This part is the core of a tape reel: it turns on a fixed axle and carries the roll. Zero is the middle of a 26 mm tape, and plus points to the machine's post.

- Two bushes, 16 mm outside and 12 mm long, sit in it from -17.5 to -5.5 and from 14 to 26 mm. The rear one runs against a fixed shoulder at 26 mm.
- The roll's core is 30.4 mm wide inside. Rolls are 24 to 28 mm wide and weigh up to 1 kg.
- Behind the roll, with its face at 13 mm, sits a 3 mm plastic flange of 290 mm that must turn with the part.
- In front, a loose 3 mm disc with a 30.3 mm hole slides on the part and follows the roll's width.
- A brake washer that stands still comes as near as -20 mm with the narrowest roll.
- Forty a year.

Both rolls and disc slide on one cylinder of 30 mm. Its front end is a compromise. With a 28 mm roll the disc reaches -18 mm and still needs support; with a 24 mm roll the standing brake washer comes to -20 mm. I end the hub at -18, which serves both.

At the back it widens to 50 mm from 16 mm on. The big flange lies against that face, held by three M4 screws on a 20 mm radius. The rear face ends at 25.5 mm, so only the bush touches the fixed shoulder.

The bore is 16 mm from end to end, reamed in one pass, so both bushes are in line. It is 6061 aluminium, turned: the load is small, and a light reel is easier to brake when the tape stops.

The part in CadQuery (millimetres):

```python
"""Reel hub."""

import cadquery as cq

TAPE_W = 26
DISC_T = 3
HUB_D = 30
HUB_BORE = 16
HUB_SCREW_R = 20
SPINDLE_SHOULDER = 26
HUB_FRONT = -18

collar, front = TAPE_W / 2 + DISC_T, HUB_FRONT

result = (
    cq.Workplane("XZ")
    .polyline([
        (HUB_BORE / 2, front),
        (HUB_D / 2 - 0.5, front),
        (HUB_D / 2, front + 0.5),
        (HUB_D / 2, collar),
        (25, collar),
        (25, SPINDLE_SHOULDER - 1),
        (24.5, SPINDLE_SHOULDER - 0.5),
        (HUB_BORE / 2, SPINDLE_SHOULDER - 0.5),
    ])
    .close()
    .revolve(360, (0, 0, 0), (0, 1, 0))
    .copyWorkplane(cq.Workplane("XY", origin=(0, 0, SPINDLE_SHOULDER)))
    .polarArray(HUB_SCREW_R, 90, 360, 3)
    .hole(4)
)
```
